- Job: carry the middle of a steel floor plate directly under a guide column, in a motorised shop display.
- Datum: the machine's centre, x toward the column, z = 0 at the plate's underside. The column stands at x = 95, y = 0.
- Two steel tubes, 25 wide and 50 deep, cross at the centre at 45 degrees either side of x, tops at z = 0. The part spans between them at x = 95.
- Four M8 screw ends stand 4 mm below the plate, at x = 74 and 116, y = ±35.
- Loads from the column: a moment of 132 N m in any direction, or 1,760 N downward.
- Dry indoor use. Two a year.

The bar has to fit between two diagonals and four screw ends. Mild steel tube, 25 wide, 50 deep and 1.5 thick, does both: at x = 82.5 to 107.5 it passes the screws with 4.5 mm to spare on each side, and its depth matches the diagonals, so the plate lies flat on all three.

Both ends are sawn at 45 degrees to butt on the diagonals' faces. The length on the middle line is 190 − 25√2 = 154.6 mm.

A moment at mid-span puts half in each side: 66,000 N mm / 2,700 mm³ = 24 MPa. The downward load gives 1,760 × 155 / 4 = 68,000 N mm, which is about the same.

Welding closes both ends, so a 3 mm hole in the underside lets the hot air out.

The part in CadQuery (millimetres):

```python
"""Bed bar, drawn along X about its own middle, top upward.

The origin here is x = 95, y = 0, z = -25 in the brief; the brief's x is -Y here, and its y is X.
"""

import math
import cadquery as cq

TUBE, DEEP, TUBE_R = 25, 50, 2.5
WALL = 1.5
ROOT2 = math.sqrt(2)
VENT = 3  # lets the air out of a tube that is welded shut
GUIDE_X = 95
LENGTH = 2 * GUIDE_X - TUBE * ROOT2  # under the column


def tube_bar(w, h, length, wall=WALL):
    outer = cq.Workplane("XY").box(length, w, h).edges("|X").fillet(TUBE_R)
    bore = (
        cq.Workplane("XY")
        .box(length, w - 2 * wall, h - 2 * wall)
        .edges("|X")
        .fillet(TUBE_R - wall)
    )
    return outer.cut(bore)


# both ends mitred at 45 degrees, the long side at -Y
mitred = (
    cq.Workplane("XY")
    .polyline([
        (-LENGTH / 2 - TUBE, -TUBE),
        (LENGTH / 2 + TUBE, -TUBE),
        (LENGTH / 2 - TUBE, TUBE),
        (-LENGTH / 2 + TUBE, TUBE),
    ])
    .close()
    .extrude(DEEP, both=True)
)

vent = cq.Workplane("XY").circle(VENT / 2).extrude(-DEEP)

result = tube_bar(TUBE, DEEP, LENGTH + 2 * DEEP).intersect(mitred).cut(vent)
```
